A glass code disc has to run true on an encoder's small shaft. Heights are from the rear face of the encoder's bearing, positive away from it.

- Shaft: 6.98 mm in diameter, up to 5.5 mm; a screw head sits on its end.
- The bearing's inner ring is 10.6 mm outside. Touch nothing else of the bearing.
- A fixed lip with a 13 mm hole surrounds the hub from 0 to 1 mm.
- Disc: 38 mm outside, 12 mm bore, 1 mm thick, front face at 2.4 mm. It is centred by its printed track, at 16 mm radius, before it is fixed, so it needs room to shift sideways.
- A fixed board begins at 6 mm.
- 5000 rpm, about 90 °C, no outside load.
- Needed: 20,000 a year.

Wobble of the disc changes its distance to the detector, so the disc's seat must be parallel to the foot's face, which stands on the bearing's inner ring, and both must be square to the bore. The bore alone can't hold the disc true: 0.02 mm of play over its 4.2 mm of length would let the track rise and fall by 0.08 mm. All three are turned in one chucking, foot outward, with a grooving tool for the seat behind the flange; the nose is parted off last. The metal is 6061 aluminium, which is light and cuts cleanly.

The foot is 10 mm across. It stands on the inner ring alone and passes the 13 mm lip with 1.5 mm all round. At 1.4 mm it widens to a 17 mm flange, 0.4 mm above the lip, whose rear face at 2.4 mm carries the glass. This ring outside the 12 mm bore is where the adhesive holds.

The nose through the disc is 11.8 mm. Its 0.2 mm of play lets the disc be moved until the track runs true, and then bonded. The hub ends at 4.5 mm, below both the shaft's end and the board. Its 7 mm bore leaves 0.02 mm for adhesive on the shaft.

The part in CadQuery (millimetres):

```python
"""Disc hub."""

import cadquery as cq

ENCODER_BEARING, ENCODER_BEARING_Z = (8, 16, 5, 10.6), 117  # 688
HUB_Z = ENCODER_BEARING_Z + 2 * ENCODER_BEARING[2]
HUB_BORE, HUB_L, DISC_Z = 7, 4.5, 129.4
DISC_BORE = 12
DISC_PLAY = 0.2


def stepped(start, steps, edge):
    """The half section of a stepped shaft, every outer corner chamfered."""
    corners, sizes = [(0, start)], [0, *(d for d, _ in steps), 0]
    for before, (d, end), after in zip(sizes, steps, sizes[2:]):
        corners += [(d / 2 - edge, start), (d / 2, start + edge)] if d > before else [(d / 2, start)]
        corners += [(d / 2, end - edge), (d / 2 - edge, end)] if d > after else [(d / 2, end)]
        start = end
    return [*corners, (0, start)]


HUB_STEPS = [(10, DISC_Z - 1 - HUB_Z), (17, DISC_Z - HUB_Z), (DISC_BORE - DISC_PLAY, HUB_L)]

result = (
    cq.Workplane("XZ")
    .polyline(stepped(0, HUB_STEPS, 0.2))
    .close()
    .revolve(360, (0, 0, 0), (0, 1, 0))
    .faces("<Z")
    .workplane(origin=(0, 0, 0))
    .cskHole(HUB_BORE, HUB_BORE + 2 * 0.3, 90)
)
```
